This is the floor of a quadcopter's body: arms bolt up against it, and boards, posts and a nose pod stand on it. From the craft's centre, with x forward, M3 screws pass at radii 21.57 and 35.5 mm on the diagonals, the inner four needing fixed threads here that also carry the boards; three M3 posts stand at (5, ±23) and (-68.8, 0), and the pod is screwed at (67.5, 0), 15.5 mm to each side at x 63.7 and narrowing to a nose at 74.3. Each arm pushes up with 90 N at its outer screw, two rows of hot transistors press 23 x 4.5 mm pads on the floor at y ±13.6, and the battery leads are tied down at x -28.3, y ±3.6; 300 a year, for dry outdoor use, as light as possible.

Heat and fixed threads both point to metal, so I rout the plate from 2 mm aluminium 7075-T6 and anodise it. Holes of 4.2 mm take press nuts at the four inner screws. Their 0.9 mm shanks end inside the plate, so the arms still lie flat beneath. The sheet is hard for such nuts, so their hold against turning is to be tested.

The outline goes only where something stands. Four lobes reach out over the outer arm screws, the front follows the pod's pointed nose, and the tail narrows to the single rear post. Windows towards the tail leave a middle rib 7.4 mm wide, and the cable tie for the battery leads goes round it.

Two pockets, 1 mm deep from below, save nearly 4 g. The one under the boards stops at y ±10.5, so the transistor pads, whose inner edges are at 11.35, press on the full 2 mm, which spreads their heat better. The other lies under the pod, clear of the nose screw.

The model, in build123d:

```python
"""Mid plate."""

import math
from build123d import *

ARM_ANGLES = (45, 135, 225, 315)
PLATE_T = 2
M3_CLEAR = 3.2
CLINCH_HOLE = 4.2
STACK = 30.5  # standard 30.5 mm square for flight stacks
STACK_R = STACK / math.sqrt(2)
ARM_SCREW_R = 35.5
FRONT_POST = (5, 23)
TAIL_POST = (-68.8, 0)
POSTS = (FRONT_POST, (FRONT_POST[0], -FRONT_POST[1]), TAIL_POST)
SKIN = 1
NOSE_X, NOSE_R = 74.3, 3
CHEEK = (63.7, 15.5)  # where the V of the nose meets the pod's sides
NOSE_SCREW_X = 67.5
MID_OUTLINE = [(-74, 0, 3.7), (-58.5, 15.7, 10), (-32.5, 20, 4), (-29.5, 30, 4.5), (-15, 28.5, 8), (-5.5, 20, 4), (1.5, 27, 5),
               (29.5, 30, 4.5), (32, 20.3, 2), (*CHEEK, 2), (NOSE_X, 0, NOSE_R)]
MID_WINDOWS = [[(-59, 3.7, 1.5), (-59, 7, 2), (-54.5, 11.2, 3), (-46, 12.6, 3), (-40.3, 6.5, 2), (-40.3, 3.7, 1.5)],
               [(-40.5, 13.3, 1.3), (-28.5, 15.3, 2), (-16.8, 3.7, 1.3), (-30.5, 3.7, 2)]]
MID_POCKETS = [[(-12, 10.5, 3), (12, 10.5, 3)], [(31, 16, 3), (62, 12, 3)]]


def turned(x, y, degrees):
    """The point (x, y) turned about the origin."""
    c, s = math.cos(math.radians(degrees)), math.sin(math.radians(degrees))
    return x * c - y * s, x * s + y * c


def other_side(corners):
    return [(x, -y, r) for x, y, r in reversed(corners)]


def both_sides(half):
    return half + other_side([c for c in half if c[1]])


def rounded(corners):
    """A sketch through (x, y, radius) corners."""
    points = [c[:2] for c in corners]
    if sum(a[0] * b[1] - a[1] * b[0] for a, b in zip(points, points[1:] + points[:1])) < 0:
        points.reverse()
    with BuildSketch() as shape:
        Polygon(*points, align=None)
        for x, y, r in corners:
            if r:
                fillet(shape.vertices().sort_by_distance((x, y, 0))[0], r)
    return shape.sketch


def on_arms(radius):
    return [turned(radius, 0, a) for a in ARM_ANGLES]


with BuildPart() as plate:
    extrude(rounded(both_sides(MID_OUTLINE)), PLATE_T)
    for window in MID_WINDOWS:
        extrude(rounded(window), PLATE_T, mode=Mode.SUBTRACT)
        extrude(rounded(other_side(window)), PLATE_T, mode=Mode.SUBTRACT)
    for pocket in MID_POCKETS:
        extrude(rounded(both_sides(pocket)), PLATE_T - SKIN, mode=Mode.SUBTRACT)
    with Locations(*on_arms(ARM_SCREW_R), *POSTS, (NOSE_SCREW_X, 0)):
        Hole(M3_CLEAR / 2)
    with Locations(*on_arms(STACK_R)):
        Hole(CLINCH_HOLE / 2)

result = plate.part
```
